This foot closes a column's first moving tube, 125 mm square outside and 119 inside, which slides in one 144 mm inside. Datum: tube axis, z = 0 at the tube's lower end.

- Two ropes at x = −67.5, y = ±11.5 lift it with 2.75 kN through a rocker, 32 mm wide at the pin, pivoting at y = 0, z = 3. If one rope breaks, the rocker tips 14° and one of its wings, 50 mm across the pair, must land on the flange, so that the other rope holds.
- At y = ± the second figure: 3 mm ropes, threaded in with their 6 mm end sleeves, pass at (−50, 55), M8 x 1 rope adjusters pull up 0.64 kN each at (−37.5, 42.5), and a 15 mm socket passes at (−25, 30).
- A 29 mm pulley in a 9.6 mm housing has its axle at x = 56, y = 25, z = 0. Two M3 screws hold the housing from below at x = 56, y = 16 and 34.
- M4 buffers stand at (0, ±50) and (0, ±67).
- A 12 mm sensor reaches in to y = 64.5 at x = −30.
- M4 screws enter the two x walls at y = ±49, z = 7.
- A 20 mm cable passes the middle.

Yearly need: 25.

Everything hangs on the rocker's pin, so I want a solid block there. The foot is milled from 6061-T6 plate: a flange 142 mm square and 8 mm thick under the tube, and a plug 118.7 mm square reaching 14 mm into it.

The pin gets an 11 mm blind bore, used over 24 mm. The ropes pull 8 mm outside its mouth, so the peak bearing pressure is about 2750 / (11 × 24) × 6 = 63 MPa, which the alloy carries easily. On one rope the landed wing pries at the pin: its load rises to 2750 × (1 + 11.5 / 25) = 4015 N and the pressure to about 91 MPa, a third of the alloy's 276 MPa yield strength.

The flange is cut back 40 mm wide for the rocker and 22 mm wide for the sensor, with 6.5 mm corner radii for the cutter. The rocker's cut must not grow: it leaves 5 mm of flange for each wing to land on. A 10 mm slot, open at the edge, takes the pulley and its housing through the full height.

The rope holes are 6.5, 8 and 15.5 mm, the last for the socket. A 26 mm bore passes the cable with 3 mm all round. Jig-drilled threads take the screws from the tube's walls.

CAD program (OpenSCAD, mm):

```openscad
// First foot. Its z = 0 is the flange's underside, 8 mm below the tube's lower end.

$fn = 96;

LEAD_IN = 0.5;  // chamfer on seats, spigots and shaft ends
SIDE = [150, 125, 100, 75, 50];
WALL = 3;
GAP = (SIDE[0] - SIDE[1]) / 2 - WALL;
TUBE_FIT = 0.3;  // play of plugs and pockets, which are milled to the measured batch of extrusion
FOOT_FLANGE = 8;
FOOT_SPIGOT = 14;
FOOT_BORE = 26;
ROPE_WAY = 6.5;
SOCKET_WAY = 15.5;
FOOT_H = FOOT_FLANGE + FOOT_SPIGOT;
BUFFER_OUT = 4.5;
GUIDE_SCREW = 13.5;
ROPE_OUT = 5;
RETURN_Y = 25;
RETURN_OUT = 6.5;
RETURN_D = 26;
RETURN_SLOT = 10;
RETURN_SCREW = 9;
EQUALISER_Z = 11;
EQUALISER_HALF = 16;
EQUALISER_SEAT = 11;
EQUALISER_DEPTH = 24;
LOW_SWITCH_X = -30;  // on the outer tube's far wall
PITCH = [[3, 0.5], [4, 0.7]];
DRILL_POINT = 0.3;  // height of a 118 degree point, in diameters
BOTH = [-1, 1];

plug = SIDE[1] - 2 * WALL - TUBE_FIT;
edge = SIDE[1] / 2 + GAP - 1;
return_x = SIDE[1] / 2 + RETURN_OUT;
eps = 0.01;

// A hole that goes in along -z; steps are [diameter, depth] from the mouth inward.
module bore_out(steps)
    rotate_extrude()
        polygon([
            [0, eps],
            [steps[0][0] / 2, eps],
            for (s = steps) [s[0] / 2, -s[1]]
        ]);

module drill(d, depth, blind = false) {
    wall_end = blind ? depth : depth + eps;
    bore_out([[d, 0], [d, wall_end], [0, blind ? depth + DRILL_POINT * d : wall_end]]);
}

module seat(d, depth)
    bore_out([[d + 2 * LEAD_IN, 0], [d, LEAD_IN], [d, depth + eps], [0, depth + eps]]);

// Blind tapped hole, drilled three pitches deeper.
module tap(d, depth) {
    core = d - lookup(d, PITCH);
    floor_z = depth + 3 * lookup(d, PITCH);
    bore_out([[d, 0], [d, depth], [core, depth], [core, floor_z], [0, floor_z + DRILL_POINT * core]]);
}

// A block between these limits, its upright edges rounded.
module block(x, y, z, r)
    translate([x[0], y[0], z[0]])
        linear_extrude(z[1] - z[0])
            offset(r) offset(delta = -r)
                square([x[1] - x[0], y[1] - y[0]]);

// Cuts a round-ended slot between two points of the plan.
module slot(start, end, width, z)
    translate([0, 0, z[0]])
        linear_extrude(z[1] - z[0])
            hull()
                for (p = [start, end])
                    translate(p) circle(d = width);

module flange()
    difference() {
        block([-edge, edge], [-edge, edge], [0, FOOT_FLANGE], 4);
        // room for the equaliser and for the lower switch
        block([-edge - 10, -plug / 2], [-EQUALISER_HALF - 4, EQUALISER_HALF + 4],
              [-eps, FOOT_FLANGE + eps], 6.5);
        block([LOW_SWITCH_X - 11, LOW_SWITCH_X + 11], [SIDE[1] / 2, edge + 10],
              [-eps, FOOT_FLANGE + eps], 6.5);
    }

module spigot(r = 3)
    hull()
        for (x = BOTH, y = BOTH)
            translate([x * (plug / 2 - r), y * (plug / 2 - r), 0]) {
                translate([0, 0, FOOT_FLANGE - eps])
                    cylinder(h = FOOT_SPIGOT - LEAD_IN + eps, r = r);
                translate([0, 0, FOOT_H - LEAD_IN])
                    cylinder(h = LEAD_IN, r1 = r, r2 = r - LEAD_IN);
            }

// Closes a tube, hangs on its two ropes, and anchors those of the next stage but one.
module first_foot()
    difference() {
        union() {
            flange();
            spigot();
        }

        translate([0, 0, FOOT_H]) seat(FOOT_BORE, FOOT_H);

        // ropes of the inner stages
        for (way = [[2, ROPE_WAY], [3, 8], [4, SOCKET_WAY]], s = BOTH)
            translate([-SIDE[way[0]] / 2, s * (SIDE[way[0]] / 2 + ROPE_OUT), FOOT_H])
                drill(way[1], FOOT_H);

        // upper buffers
        for (s = BOTH)
            translate([0, s * (SIDE[1] / 2 + BUFFER_OUT), FOOT_FLANGE])
                drill(4, FOOT_FLANGE);

        // screws that pass through a guide and the wall into the foot
        for (a = [0, 180], s = BOTH)
            rotate([0, 0, a])
                translate([plug / 2, s * (SIDE[1] / 2 - GUIDE_SCREW), FOOT_FLANGE + FOOT_SPIGOT / 2])
                    rotate([0, 90, 0])
                        tap(4, 9.7);

        // lower buffers, on top of the foot; the next foot lands on them
        for (s = BOTH)
            translate([0, s * SIDE[2] / 2, FOOT_H])
                tap(4, 8);

        // return block, under the foot
        for (s = BOTH)
            translate([return_x - RETURN_D / 2, RETURN_Y + s * RETURN_SCREW, 0])
                rotate([180, 0, 0])
                    tap(3, 7);

        // equaliser
        translate([-plug / 2, 0, EQUALISER_Z])
            rotate([0, -90, 0])
                drill(EQUALISER_SEAT, EQUALISER_DEPTH + 1.5, blind = true);

        // return rope and its sheave
        slot([return_x - RETURN_D + 1.5, RETURN_Y], [return_x + RETURN_SLOT, RETURN_Y],
             RETURN_SLOT, [-eps, FOOT_H + eps]);
    }

first_foot();
```
